Inside a plastic-cased power supply, 2,000 a year, a deck must carry a 3 kg ring transformer and two circuit boards, and be earthed. Taking the case's centre and the deck's underside as datum, it rests on six 8.5 mm bosses at x 0 and ±112, y ±70, for 4.2 mm screws; the transformer stands on a 104 mm pad with an M6 bolt at (58, −10); the boards need M3 posts at (−101, −70), (−11, −70), (−101, 87), (−11, 108), (−43, 41) and at x 13 and 87, y 59 and 103; and an M5 earth stud goes at (10, 42). The rear panel's inner face is at y 121.35, with M3 screws at x ±29 and ±87, 7.5 below the datum, while the case leaves 13 mm below, 122 to each side and nothing forward of y −90.

The transformer's weight and the need for an earth both point to steel. I cut 1.52 mm galvanised sheet by laser and bend it twice. A strip as wide as the pad, spanning the 140 mm between boss rows, sags 30 × 140³ / (48 × 210,000 × 30.4) = 0.27 mm under 30 N, which is little enough.

The deck is 238 mm wide and runs from y −86 to the rear panel. Both ends turn down in lips that reach 12.5 mm below the underside, 0.5 short of the room's limit. The front lip stiffens the free edge. The rear one lies flat against the panel and takes its four screws in pressed-in nuts; those holes start 3.9 mm below the bend, so bending does not distort them.

The inside bend radius equals the sheet's thickness. Nine 4.2 mm holes take pressed-in standoffs. The boss holes are 5.5 mm, so the 4.2 mm screws can take up moulding error.

The part in OpenSCAD (millimetres):

```openscad
// Chassis.

$fn = 96;

D = 254;
H = 140;
STAND = 4.5;  // underside of the case over the bench
MID = STAND + H / 2;
SHELL_H = 24;
BOSS_GRID = [112, 140, 3, 2];
BOSS_TOP = -3;
PLATE_Y = 121.35;  // inner faces of both plates
STUD_HOLE = 5;
TIE_PITCH = 58;  // screws into the chassis
TIE_Z = -56.5;
CLINCH_HOLE = 4.2;
CHASSIS_W = 238;
CHASSIS_FRONT = -86;
CHASSIS_T = 1.52;
CHASSIS_LIP = 14;
CHASSIS_Z = STAND + SHELL_H + BOSS_TOP;
DECK_STUD_AT = [10, 42];
COIL_AT = [58, -10];
COIL_HOLE = 6.6;
MAINS_AT = [50, 81];
MAINS_GRID = [74, 44, 2, 2];
POWER_AT = [-56, 19];
POWER_HOLES = [[-45, -89], [45, -89], [-45, 68], [45, 89], [13, 22]];
eps = 0.01;

// pattern: x pitch, y pitch, x count, y count
function grid(at, pattern) = [
    for (i = [0 : pattern[2] - 1], j = [0 : pattern[3] - 1])
        at + [(i - (pattern[2] - 1) / 2) * pattern[0],
              (j - (pattern[3] - 1) / 2) * pattern[1]]
];

BOSSES = grid([0, 0], BOSS_GRID);
TIES = grid([0, TIE_Z], [TIE_PITCH, 0, 4, 1]);
DECK_POSTS = concat([for (p = POWER_HOLES) POWER_AT + p], grid(MAINS_AT, MAINS_GRID));
CHASSIS_HOLES = [
    [BOSSES, 5.5],
    [DECK_POSTS, CLINCH_HOLE],
    [[COIL_AT], COIL_HOLE],
    [[DECK_STUD_AT], STUD_HOLE]
];
TIE_DROP = MID + TIE_Z - CHASSIS_Z;

t = CHASSIS_T;

module rounded_square(size, r) {
    offset(r = r) offset(delta = -r) square(size);
}

// Section through the bent sheet, y to the right and z up
module section() {
    intersection() {
        difference() {
            for_inset(0);
            for_inset(t);
        }
        translate([-D / 2, t - CHASSIS_LIP]) square([D, CHASSIS_LIP]);
    }
}

module for_inset(inset) {
    translate([CHASSIS_FRONT + inset, t - inset - 3 * CHASSIS_LIP])
        rounded_square([PLATE_Y - CHASSIS_FRONT - 2 * inset, 3 * CHASSIS_LIP], 2 * t - inset);
}

module chassis() {
    difference() {
        rotate([90, 0, 90])
            linear_extrude(CHASSIS_W, center = true) section();

        for (holes = CHASSIS_HOLES, p = holes[0])
            translate([p[0], p[1], -eps])
                cylinder(d = holes[1], h = t + 2 * eps);

        for (p = TIES)
            translate([p[0], PLATE_Y, TIE_DROP])
                rotate([90, 0, 0])
                    cylinder(d = CLINCH_HOLE, h = 4 * t, center = true);
    }
}

chassis();
```
